On top of the robot a hose boom turns on a hollow spindle. Your piece carries that spindle above the deck and covers the water tee below it.

Take the spindle's axis as the middle, x along travel and y across. The deck is flat for 32 mm to each side in x, where the lids begin. It has M4 threads at x ±19, y ±92. The spindle has a 40 mm square flange with M5 screws on a 30 mm square, and an 18 mm pilot. Two threaded bars, 16 by 90 by 6 mm, lie under your top face at x ±17, along y.

The tee hangs 20.7 mm below the underside of the top and sends an 8 mm hose out each way along y, with the hose's axis 13.5 mm below that underside. The hose on the boom can pull down with 50 N, 384 mm from the axis. It lives outdoors. 200 a year.

The tee sets the height. With 22 mm inside, it clears the deck by 1.3 mm, and the top face stands 24 mm above the deck.

I fold the piece from one blank of 2 mm 5052: a top of 59 by 112 mm, two sides, two ramps and two ears. At 59 mm it keeps 2.5 mm from the flat's edge on each side. The folded sides stiffen the top close to the threaded bars, which spread the spindle's screws along it.

The hose pull makes 50 × 0.384 = 19 N m. In the worst direction the ear screws resist it over 38 mm, with 19,200 / 38 / 2 = 250 N each, which is little for an M4.

Each ramp has a slot 15 mm wide for the 8 mm hose. The hose leaves the tee with its underside 22 − 13.5 − 4 = 4.5 mm above the deck. A round 15 mm hole in the middle of the ramp would have its lower edge 7.5 mm above the deck, and the hose would rub there, 3 mm too low. So each slot runs on down the ramp, through the bend and 6 mm into the ear, and the hose passes 4.5 − 2 = 2.5 mm above the ear. The bend keeps 20 mm on each side of the slot, in line with the ear screws. The top has an 18.4 mm hole for the pilot and four of 5.5 mm. The ears' corners are rounded by 5 mm.

CAD program (CadQuery, mm):

```python
"""Bridge cover. Heights are measured from the main wheels' axis; the deck's top face lies at z = 180."""

import math
import cadquery as cq

SHEET = 2
SEAM = 0.2  # half the slit between two flanges of one blank
CLEAR = {3: 3.4, 4: 4.5, 5: 5.5, 6: 6.6, 8: 9}
BODY_X = 283
DECK = [(32, 180), (185, 152), (BODY_X, 57)]  # the deck's creases, from the middle out
BRIDGE_X, BRIDGE_Z, BRIDGE_Y, BRIDGE_SCREW = 29.5, 204, (56, 76, 102), (19, 92)
FLANGE_HOLES = 30
SPINDLE_PILOT = 18
HOSE_D = 8
HOSE_SLOT = (HOSE_D + 7, 6, 5)  # width, reach into the ear, corner radius there


def around(center, radius, angle):
    """The point at the given radius from a bend's center, with the angle measured from the vertical."""
    return (center[0] + radius * math.sin(angle), center[1] + radius * math.cos(angle))


top, foot, ear = BRIDGE_Y
base = DECK[0][1] + SHEET
run = math.dist((top, BRIDGE_Z), (foot, base))
slope = math.atan2(BRIDGE_Z - base, foot - top)
inner, outer = SHEET, 2 * SHEET  # bend radii
upper = (top - outer * math.tan(slope / 2), BRIDGE_Z - outer)  # centers of the ramp's bends, as (y, z)
lower = (foot + inner * math.tan(slope / 2), base + inner)
flat_x = BRIDGE_X - outer

# half of the top, with its bend to the ramp
crown = (
    cq.Workplane("YZ")
    .moveTo(0, BRIDGE_Z)
    .lineTo(*around(upper, outer, 0))
    .threePointArc(around(upper, outer, slope / 2), around(upper, outer, slope))
    .lineTo(*around(upper, inner, slope))
    .threePointArc(around(upper, inner, slope / 2), around(upper, inner, 0))
    .lineTo(0, BRIDGE_Z - SHEET)
    .close()
    .extrude(flat_x, both=True)
)

# the ramp, with its bend to the ear
ramp = (
    cq.Workplane("YZ")
    .moveTo(*around(upper, outer, slope))
    .lineTo(*around(lower, -inner, slope))
    .threePointArc(around(lower, -inner, slope / 2), around(lower, -inner, 0))
    .lineTo(*around(lower, -outer, 0))
    .threePointArc(around(lower, -outer, slope / 2), around(lower, -outer, slope))
    .lineTo(*around(upper, inner, slope))
    .close()
    .extrude(BRIDGE_X - SHEET - SEAM, both=True)
)

ear_plate = (
    cq.Workplane("XY", origin=(0, lower[0], base - SHEET))
    .box(2 * (BRIDGE_X - SHEET), ear - lower[0], SHEET, centered=(True, False, False))
    .edges("|Z and >Y")
    .fillet(5)
)

# the hose's slot, from the middle of the ramp through the bend into the ear
wide, reach, corner = HOSE_SLOT
ramp_plane = cq.Plane(
    origin=(0, (top + foot) / 2, (BRIDGE_Z + base) / 2),
    xDir=(0, foot - top, base - BRIDGE_Z),
    normal=(0, BRIDGE_Z - base, foot - top),
)
in_ramp = (
    cq.Workplane(ramp_plane)
    .moveTo(run / 2, -wide / 2)  # ends at the ramp's foot
    .lineTo(0, -wide / 2)
    .threePointArc((-wide / 2, 0), (0, wide / 2))
    .lineTo(run / 2, wide / 2)
    .close()
    .extrude(2 * SHEET, both=True)
)
in_ear = (
    cq.Workplane("XY", origin=(0, top, base - 2 * SHEET))
    .box(wide, foot + reach - top, 4 * SHEET, centered=(True, False, False))
    .edges("|Z and >Y")
    .fillet(corner)
)
strip = crown.union(ramp).union(ear_plate).cut(in_ramp).cut(in_ear)

# one side, with its bend to the top
side_bend = (flat_x, BRIDGE_Z - outer)
quarter = math.pi / 2
shoulder = (
    cq.Workplane("XZ")
    .moveTo(0, BRIDGE_Z)
    .lineTo(*around(side_bend, outer, 0))
    .threePointArc(around(side_bend, outer, quarter / 2), around(side_bend, outer, quarter))
    .lineTo(*around(side_bend, inner, quarter))
    .threePointArc(around(side_bend, inner, quarter / 2), around(side_bend, inner, 0))
    .lineTo(0, BRIDGE_Z - SHEET)
    .close()
    .extrude(upper[0], both=True)
)
gap = SEAM / math.sin(slope)
side_top = top + outer / math.tan(slope) - gap
side_foot = foot - gap
side = (
    cq.Workplane("YZ", origin=(BRIDGE_X - SHEET, 0, 0))
    .polyline([
        (-side_foot, base),
        (side_foot, base),
        (side_top, BRIDGE_Z - outer),
        (-side_top, BRIDGE_Z - outer),
    ])
    .close()
    .extrude(SHEET)
    .union(shoulder)
)

cover = (
    strip.union(strip.mirror("XZ"))
    .union(side)
    .union(side.mirror("YZ"))
    .copyWorkplane(cq.Workplane("XY", origin=(0, 0, BRIDGE_Z)))
    .rarray(2 * BRIDGE_SCREW[0], 2 * BRIDGE_SCREW[1], 2, 2)
    .hole(CLEAR[4])
    .rarray(FLANGE_HOLES, FLANGE_HOLES, 2, 2)
    .hole(CLEAR[5])
    .pushPoints([(0, 0)])
    .hole(SPINDLE_PILOT + 0.4)
)

result = cover
```
